A delivery robot's lower shell, in white ABS, has a U-shaped opening in front. This panel closes it and frames the camera's window. We need 2,000 a year. Heights are from the floor, x and y from the robot's upright axis, front toward −y.

- Outer face: radius 202.5 mm at height 620, widening downward by 0.6°. Top edge at 620.
- The shell's edge, which the panel meets from behind, runs through (x, height) (0, 409), (±42, 421), (±71, 446), (±94, 478), (±117, 535), and on toward (±139, 650).
- The window's raised field runs through (0, 412.3), (±41.4, 424.3), (±70, 451), turns a sharp corner there and runs straight to (±51.4, 468.7), where a 20 mm radius leads into the straight top. That is its outline at y = −175; it grows 4% by y = −215, about height 441. Its rim lies behind the panel.
- A door turns behind the top edge at radius 196, with a felt wiper between.
- Luggage knocks it and cleaners wipe it; no screws may show.

The shell is ABS, so I mould the panel in ABS too and bond it with solvent cement, which leaves no fastener in view. The outline runs about 9 mm past the shell's edge, to give the joint a land out of sight.

The wall is 3 mm. At the top edge there are 6.5 mm between the outer face and the door, so 3.5 mm remain for the felt.

The tool opens straight forward. The side and lower edges close in toward the front and the window's opening flares out, so both release without a slide. A level top edge would lie flat along the draw, with no draft, so it falls outward by 1.5° along the radius, about 0.08 mm across the wall. At its two ends, 46° round from the front, that still gives 1° along the draw. A flat face at 1° would sag 1.1 mm from the ends to the middle. The opening follows the window's field with about 0.3 mm of play all round, enough to drop the window in from behind without a visible gap. If the opening's two side corners were sharp, a knock could start a crack there, so they have a 0.5 mm radius. It takes about 0.15 mm of the room in each corner, and still leaves about 0.3 mm at the window's own corners. The gate goes on the top edge, clear of the broad visible face.

The model, in build123d:

```python
"""Belly panel."""

import math
from build123d import *

WALL = 3
DRAFT = 0.6
BODY_R = 208
SILL_Z = 620
BELLY_DEPTH, BELLY_LAP = 5.5, 10
TOP_DRAFT, CORNER_R = 1.5, 0.5  # the top edge's fall along the radius, in degrees; the opening's side corners
BEVEL_IN = [(139, 650), (117, 535), (94, 478), (71, 446), (42, 421), (0, 409)]  # (x, z) on the belly panel
SMILE_LOW, SMILE_TOP = [(72, 451), (42, 423), (0, 411)], (52, 470)


def tan(angle):
    return math.tan(math.radians(angle))


def both(points):
    """Points and their twins on the other side of x = 0."""
    return [(s * x, *rest) for x, *rest in points for s in (1, -1)]


def front_plane(y):
    """A sketch plane with x and z as its axes, which faces the front."""
    return Plane.XZ.offset(-y)


def body_r(z):
    return BODY_R - (z - SILL_Z) * tan(DRAFT)


def turned(*outline):
    """A solid of revolution about z through (radius, height) corners."""
    with BuildPart() as p:
        with BuildSketch(Plane.XZ):
            with BuildLine():
                Polyline(*outline, close=True)
            make_face()
        revolve()
    return p.part


def whole(half):
    """An outline that ends on x = 0, with its mirror image."""
    return [*half, *[(-x, v) for x, v in half[-2::-1]]]


def drafted(outline, z, y0=-120, y1=-215, spread=1.04):
    """An outline in x and z pushed through the front; for draft it is scaled about the height z, from 1 at y0 to spread at y1."""
    with BuildPart() as p:
        for y, size in ((y0, 1), (y1, spread)):
            with BuildSketch(front_plane(y)):
                add(outline.faces()[0].scale(size, about=(0, z, 0)))
        loft(ruled=True)
    return p.part


def smile(grow=0):
    (x, z), (x_mid, z_mid), (_, z_low) = SMILE_LOW
    with BuildSketch() as s:
        with BuildLine():
            Spline(*whole([(x + 1.5 * grow, z), (x_mid + 0.5 * grow, z_mid - grow), (0, z_low - grow)]))
            FilletPolyline((-x - 1.5 * grow, z), *both([(SMILE_TOP[0] + 0.5 * grow, SMILE_TOP[1] + grow)])[::-1], (x + 1.5 * grow, z), radius=20)
        make_face()
    return s.sketch


def smile_opening(grow=0):
    with BuildPart() as p:
        add(drafted(smile(grow), SMILE_LOW[0][1] - 10, -175))
        edges = p.edges().sort_by(Axis.X)  # the first and the last run along the side corners
        fillet([edges[0], edges[-1]], CORNER_R)
    return p.part


edge = [(x + BELLY_LAP * bool(x), z - BELLY_LAP * k / 4) for k, (x, z) in enumerate(BEVEL_IN)]
with BuildSketch() as outline:
    with BuildLine():
        u = Spline(*whole(edge))
        Line(u @ 1, u @ 0)
    make_face()
with BuildPart() as p:
    foot, top = [body_r(z) - BELLY_DEPTH for z in (380, SILL_Z)]
    add(turned((foot - WALL, 380), (foot, 380), (top, SILL_Z - WALL * tan(TOP_DRAFT)), (top - WALL, SILL_Z)))
    add(drafted(outline.sketch, 540, spread=0.97), mode=Mode.INTERSECT)
    add(smile_opening(-1), mode=Mode.SUBTRACT)

result = p.part
```
